- Holds a small flooded motor in the middle of a 48 mm water duct.
- Datum: the hub's inlet-side face, z toward the outlet.
- Duct: four seats at 45, 135, 225 and 315 degrees. Each is a slot 6.2 mm wide with its floor at radius 23.5, open toward the inlet and ending in a round stop at z 16. A countersunk 2.5 x 10 thread-forming screw comes in radially at z 13, its head at radius 26.8.
- Bearing tube: 7.96 mm across, with a flange 11.5 x 1.5 mm at z 0 to 1.5.
- Stator: 21 mm flange, standing at z 8. Its 4 mm cable leaves at radius 8, angle 0, plug already on.
- Turning parts: 22.6 mm across from z 10.9, 25.6 mm from z 17.9.
- A 24 mm fairing screws on at z 0, at radius 8.2, ±90 degrees.
- Load: 7.5 N thrust, 0.08 N m.
- Sea water; 100 a year.

Loads are small: 0.08 N m at radius 23.2 is under 1 N on each of four arms, and the thrust is 1.9 N on each. What matters is letting water past and keeping clear of the rotor. Sintered nylon forms hub, arms and pads in one piece.

The hub is 24 mm across and 8 mm long. The arms are 2.4 mm thick, edge-on to the flow, and lean toward the outlet to reach the seats. Each ends in a 6 mm round pad that slides up to the duct's stop. The pad runs in to radius 15, which leaves 3.7 mm beside the 22.6 mm turning part and gives the screw 6.4 mm of thread in a 2 mm hole. The pads end at radius 23.2, 0.3 mm short of the slots' floors. If they measured 47 mm across their ends, just as the floors do, they could jam: the duct is sintered nylon too, and each part strays by some 0.3 mm over that length. The play of 0.6 mm across takes up both.

A printed bore can't centre a motor, so the bearing tube is bonded in an 8.3 mm hole with room for adhesive, its flange in an 11.9 mm recess. A 4.6 mm slot, open at the side, lets the cable be laid in. Two 1.7 mm holes take the fairing's screws.

The model, in CadQuery:

```python
"""Motor base. The hub's inlet-side face, the brief's datum, lies at z = 12 here."""

import cadquery as cq

PUSH = 0.2
PILOT = {2.2: 1.7, 2.5: 2, 2.9: 2.3}  # for thread-forming screws
POD_D = 54
HUB_D = 24
HUB_Z = 12
STATOR_Z = 20
HUB_BORE = 8.3
TUBE_FLANGE = (11.5, 1.5)
ARM_T, ARM_ANGLES, ARM_SCREW_L, PAD_D, PAD_Z, PAD_R = 2.4, (45, 135, 225, 315), 10, 6, 25, 23.2  # the slots' floors lie at radius 23.5
LEAD_R = 8
LEAD_HOLE = 4.6
CONE_SCREW_R = 8.2


def lead_slot(top):
    """Open to the side, so that the cable is laid in with its plug on."""
    length = 2 * (HUB_D / 2 - LEAD_R) + LEAD_HOLE
    return cq.Workplane("XY").center(HUB_D / 2, 0).slot2D(length, LEAD_HOLE).extrude(top)


tip, root = PAD_R - 0.5, HUB_D / 2 - 1
depth = ARM_SCREW_L - (POD_D / 2 - PAD_R) + 1

pad_face = cq.Workplane("YZ", origin=(PAD_R, 0, PAD_Z))
pin = pad_face.circle(PAD_D / 2).extrude(-(depth + 1)).edges("%CIRCLE").chamfer(0.3)
arm = (
    cq.Workplane("XZ")
    .polyline([(root, HUB_Z), (tip, PAD_Z - 4), (tip, PAD_Z + 2), (root + 6, PAD_Z + 2), (root + 1.5, STATOR_Z), (root, STATOR_Z)])
    .close()
    .extrude(ARM_T / 2, both=True)
    .union(pin)
    .cut(pad_face.circle(PILOT[2.5] / 2).extrude(-depth))
)

room, floor = TUBE_FLANGE[0] / 2 + PUSH, HUB_Z + TUBE_FLANGE[1]
base = (
    cq.Workplane("XZ")
    .polyline([(room, HUB_Z), (HUB_D / 2, HUB_Z), (HUB_D / 2, STATOR_Z), (HUB_BORE / 2, STATOR_Z), (HUB_BORE / 2, floor + 0.3), (HUB_BORE / 2 + 0.3, floor), (room, floor)])
    .close()
    .revolve(360, (0, 0), (0, 1))
)
for a in ARM_ANGLES:
    base = base.union(arm.rotate((0, 0, 0), (0, 0, 1), a))

cone_screws = (
    cq.Workplane("XY", origin=(0, 0, HUB_Z))
    .pushPoints([(0, CONE_SCREW_R), (0, -CONE_SCREW_R)])
    .circle(PILOT[2.2] / 2)
    .extrude(6)
)

result = base.cut(lead_slot(STATOR_Z)).cut(cone_screws)
```
